We need the wiring block of a data jack, 2,000,000 a year, V-0. Depths run down from the board above it, y back from the jack's face. Eight 0.4 mm forked blades hang from the board at x ±4.9, y 14.79 to 26.21 at 3.81 pitch. They are 3.2 mm wide along y for 5.6 mm, taper to 2 at 12.4 deep, spread 0.13 a side, and have 3.38 wide claws 2.8 deep. Wires 0.75 to 1.1 mm thick are punched in from below with 150 N and trimmed outboard. The 6.5 mm cable lies between the rows; its 2.5 mm tie takes 50 N. The housing, open to the rear, has walls 14.06 apart at y 12.4, drafted 0.5°, with rails in to x ±6.3 at 5.15 to 6.55 deep, and windows ending at y 25.7, 3.0 to 5.15 deep. Its roof, 2.7 mm above the board's underside, slopes down at 31° from y 26.7 to the housing's end at y 27.8, and the block carries that slope on. The board ends at y 27.7. A cap's hooks reach in to x ±6.6 at y 20.5, 7.7 deep; its front posts reach x ±6.3.

Polycarbonate V0 takes the tool's blows, and moulding gives the many slits in one shot. Two rows of towers, 2.8 mm thick, leave a 6.9 mm channel for the cable.

Wire slots are 1.3 mm wide, but narrow to 0.7 mm in jaws on both sides of each blade, which pinch the insulation so that a laid wire stays put. Outboard, the wire is trimmed on a ledge that is solid for 2.4 mm, or 1.1 mm over the shallow pockets for the cap's hooks.

Each blade slit has a lead-in at the board's side, grips the claws and leaves the tines room. It is formed from both ends, which keeps the thin steel short. The board's side is hollowed, with posts left at the blades' edges.

The deck is a wedge that follows the housing's draft, with grooves for the rails. Barbs 0.55 mm proud snap into the windows, a lip closes the back behind the board, and a T-shaped anchor with a 5.8 mm neck holds the tie.

The model, in FreeCAD:

```python
"""IDC block. Its origin lies amid the eight slots, level with the towers' tips."""

from math import radians, tan
import FreeCAD as App
import Part
from FreeCAD import Vector

DRAFT = 0.5
FIT, PLAY, ROOM = 0.03, 0.1, 0.2  # a side, at faces that seat, that guide and that only pass
OVERLAP, CORNER_R, ROOT_R = 0.5, 0.5, 0.35
REAR_Y = 26.7
BODY_W = 16.7
BODY_H = 16.35
END_Y, BEVEL = 27.8, 31  # the roof slopes on down over the board's end
BACK_Y = 12.4
BLOCK_W = 14
BOARD_Z = 13.65
RAIL_X, RAIL_Z, RAIL_TOP = 6.3, 7.1, 8.5
BARB_Y, BARB_Z, BARB_L, BARB_H = 25.6, 8.65, 3.2, 1.8
BARB_OUT, BARB_FALL, BARB_LAND = 0.55, 0.2, 0.6  # the crest falls toward the roof, where the wall gives less
IDC_PITCH, IDC_X, BLOCK_Y, BLOCK_L = 3.81, 4.9, 20.5, 16
IDC_Y = [(k - 1.5) * IDC_PITCH for k in range(4)]
IDC_SPOTS = [(side * IDC_X, y) for side in (-1, 1) for y in IDC_Y]
FOOT_L = 5.6
SLOT_T, SLOT_W, FOOT_SLOT_W, SLOT_LEAD = 0.55, 2.9, 3.25, 0.3  # a blade's slit in the block
TOWER_T, TOWER_H, TOWER_LEAD, WIRE_SLOT = 2.8, 4.5, 0.6, 1.3
PINCH_SLOT, PINCH_T, PINCH_Z = 0.7, 1.5, 1.2  # jaws on both sides of the blade grip insulation of 0.75 to 1.1
BEAD_Z, FLOOR_Z, FLOOR_T, BLOCK_WALL, DECK_Z = 5.6, 7.1, 2.2, 1.05, 8.3
ANVIL_Z = RAIL_Z - ROOM  # the ledges on which the tool trims the wires are solid as far as the rails
POST_X, POST_W, LIP_T = 3.5, 1.7, 1.1
GROOVE_X, DECK_END = RAIL_X - FIT, END_Y + PLAY + LIP_T - BLOCK_Y
ANCHOR_L, ANCHOR_W, NECK_L, NECK_W = 3.5, 8.4, 2.6, 5.8  # for a cable tie of 2.5
CAP_L = 15.8
SKIRT_X = 7
SKIRT_T = 1.15
HOOK_W = 3
HOOK_IN = 0.4
INDEX_L = 1.1


def lean(length):
    """What the draft takes off one side over that length."""
    return length * tan(radians(DRAFT))


def mirrored(half):
    """A closed outline from its right half."""
    return half + [(-u, v) for u, v in reversed(half)]


def closed(points):
    """A closed wire through the points."""
    return Part.makePolygon(points + points[:1])


def prism(points, way):
    """The outline through the points, extruded that way."""
    return Part.Face(closed(points)).extrude(way)


def level(outline, z):
    """A flat outline as a wire at that height."""
    return closed([Vector(x, y, z) for x, y in outline])


def rectangle(width, length, z):
    """A centred rectangle at that height."""
    return level(mirrored([(width / 2, -length / 2), (width / 2, length / 2)]), z)


def rounded(width, length, radius, z):
    """A centred rectangle with round corners at that height."""
    x, y = width / 2 - radius, length / 2 - radius
    arcs = [
        Part.makeCircle(radius, Vector(u, v, z), Vector(0, 0, 1), 90 * k, 90 * k + 90)
        for k, (u, v) in enumerate([(x, y), (-x, y), (-x, -y), (x, -y)])
    ]
    edges = []
    for arc, following in zip(arcs, arcs[1:] + arcs[:1]):
        edges += [arc, Part.makeLine(arc.Vertexes[-1].Point, following.Vertexes[0].Point)]
    return Part.Wire(edges)


def both_sides(shape):
    """The shape and its mirror image across the middle."""
    return [shape, shape.mirror(Vector(0, 0, 0), Vector(1, 0, 0))]


def over_bevel():
    """All that lies above the slope at the rear of roof and block."""
    above = Part.makeBox(2 * BODY_W, BODY_H, BODY_H, Vector(-BODY_W, 0, 0))
    return above.rotated(Vector(0, 0, 0), Vector(1, 0, 0), -BEVEL).translated(Vector(0, REAR_Y, BODY_H))


def blade_slit():
    """It leads the blade in, is narrowest at the wire, leaves the tines room to spread, and grips the foot by its claws."""
    foot, throat = BOARD_Z - FOOT_L, BOARD_Z - 2 * SLOT_LEAD
    sections = []
    for z, width, lead in ((0, SLOT_W + 2 * lean(TOWER_H), 0), (TOWER_H, SLOT_W, 0), (foot, FOOT_SLOT_W, 0),
                           (throat, FOOT_SLOT_W + 2 * lean(throat - foot), 0), (BOARD_Z, FOOT_SLOT_W + 2 * lean(FOOT_L), SLOT_LEAD)):
        thickness = SLOT_T + 2 * (lean(abs(z - TOWER_H)) + lead)
        sections.append(rectangle(thickness, width, z))
    return Part.makeLoft(sections, True, True)


def wire_slots():
    """Four slots across both rows of towers, less the jaws that pinch the insulation at each blade."""
    def slot(width, mouth_z):
        outline = mirrored([(WIRE_SLOT / 2 + TOWER_LEAD, 0), (width / 2 + lean(TOWER_H), mouth_z), (width / 2, TOWER_H)])
        return prism([Vector(-BLOCK_W, y, z) for y, z in outline], Vector(2 * BLOCK_W, 0, 0))

    jaws = [
        Part.makeBox(PINCH_T, BLOCK_L, TOWER_H, Vector(x - PINCH_T / 2, -BLOCK_L / 2, 0))
        for x in (-IDC_X, IDC_X)
    ]
    room = slot(WIRE_SLOT, PINCH_Z).cut(jaws).fuse(slot(PINCH_SLOT, PINCH_Z + TOWER_LEAD)).removeSplitter()
    return [room.translated(Vector(0, y, 0)) for y in IDC_Y]


def hollow():
    """The room under the board, and its bays between the posts that hold the blades' edges."""
    front, inside = BLOCK_WALL + PLAY - BLOCK_L / 2, BLOCK_W / 2 - BLOCK_WALL
    back = DECK_END - LIP_T - PLAY
    floor = FLOOR_Z + FLOOR_T
    depth = BOARD_Z - floor

    def bay(width, length, y):
        fall = lean(depth)
        bottom = rounded(width - 2 * fall, length - 2 * fall, ROOT_R - fall, floor)
        top = rounded(width, length, ROOT_R, BOARD_Z)
        return Part.makeLoft([bottom, top], True, True).translated(Vector(0, y, 0))

    room = bay(2 * POST_X, back - front, (front + back) / 2)
    return room.multiFuse([bay(2 * inside, IDC_PITCH - POST_W, y) for y in IDC_Y]).removeSplitter()


slit = blade_slit()
inner, outer, end = IDC_X - TOWER_T / 2, IDC_X + TOWER_T / 2, BLOCK_L / 2
block = Part.makeLoft(
    [rectangle(BLOCK_W - 2 * lean(DECK_Z), BLOCK_L - 2 * lean(DECK_Z), 0), rectangle(BLOCK_W, BLOCK_L, DECK_Z)],
    True,
    True,
)

# The deck is a wedge that fills the housing's drafted bay; its lip closes the housing behind the board
deck_sections = []
for z in (DECK_Z, BODY_H):
    fall = lean(z - DECK_Z)
    half = [(BLOCK_W / 2 + lean(y + end) - fall, y) for y in (fall - end, DECK_END - fall)]
    deck_sections.append(level(mirrored(half), z))
deck = Part.makeLoft(deck_sections, True, True)
over_board = Part.makeBox(
    BODY_W, BLOCK_L + DECK_END - LIP_T, BODY_H, Vector(-BODY_W / 2, -BLOCK_L, BOARD_Z)
)
block = block.fuse(deck).cut(over_board).cut(over_bevel().translated(Vector(0, -BLOCK_Y, 0)))

# Cable channel, and outer faces of the towers down to the cutting ledges
outline = mirrored([(inner + TOWER_LEAD / 2, 0), (inner, TOWER_LEAD), (inner - lean(FLOOR_Z), FLOOR_Z)])
channel = prism([Vector(x, -BLOCK_L, z) for x, z in outline], Vector(0, 2 * BLOCK_L, 0))
channel = channel.makeFillet(
    CORNER_R,
    [e for e in channel.Edges if e.BoundBox.YLength > BLOCK_L and e.CenterOfMass.z > FLOOR_Z - 0.01],
)
outline = [(outer - TOWER_LEAD, 0), (BLOCK_W, 0), (BLOCK_W, TOWER_H), (outer + lean(TOWER_H), TOWER_H), (outer, TOWER_LEAD)]
flank = prism([Vector(x, -BLOCK_L, z) for x, z in outline], Vector(0, 2 * BLOCK_L, 0))
block = block.cut(channel).cut(both_sides(flank))

# Grooves for the rails, which follow their draft; at the front they take the cap's index posts
seat, index = RAIL_TOP + FIT, INDEX_L + ROOM - CAP_L / 2
outline = [(-end, TOWER_H), (index, TOWER_H), (index, ANVIL_Z), (DECK_END, ANVIL_Z), (DECK_END, seat - lean(end + DECK_END)),
           (OVERLAP - end, seat), (-end, seat + ROOM)]
groove = prism([Vector(GROOVE_X, y, z) for y, z in outline], Vector(BLOCK_W, 0, 0))
block = block.cut(both_sides(groove)).cut(wire_slots()).cut(hollow())
block = block.cut([slit.translated(Vector(x, y, 0)) for x, y in IDC_SPOTS])

# Shallow pockets for the cap's hooks
pocket = Part.makeBox(
    SKIRT_T, HOOK_W + 2 * ROOM, RAIL_Z - BEAD_Z, Vector(SKIRT_X - HOOK_IN - PLAY, -HOOK_W / 2 - ROOM, BEAD_Z)
)
block = block.cut(both_sides(pocket))

# Barbs
catch = BARB_Y - BLOCK_Y
wall = BLOCK_W / 2 + FIT + lean(BARB_Y - BACK_Y)
sections = [
    level([(wall - ROOM, catch - BARB_L), (crest, catch - BARB_LAND), (crest, catch), (wall - ROOM, catch)], z)
    for z, crest in ((BARB_Z, wall + BARB_OUT), (BARB_Z + BARB_H, wall + BARB_OUT - BARB_FALL))
]
barb = Part.makeLoft(sections, True, True)
block = block.multiFuse(both_sides(barb))

# Anchor for the cable tie
neck, head = DECK_END + NECK_L, DECK_END + ANCHOR_L
outline = mirrored([(NECK_W / 2, end - PLAY), (NECK_W / 2, neck), (ANCHOR_W / 2, neck), (ANCHOR_W / 2, head)])
anchor = prism([Vector(x, y, FLOOR_Z) for x, y in outline], Vector(0, 0, FLOOR_T))
anchor = anchor.makeFillet(
    ROOT_R,
    [e for e in anchor.Edges if e.BoundBox.ZLength > FLOOR_T / 2 and e.CenterOfMass.y > end],
)

result = block.fuse(anchor).removeSplitter()
Part.show(result)
```
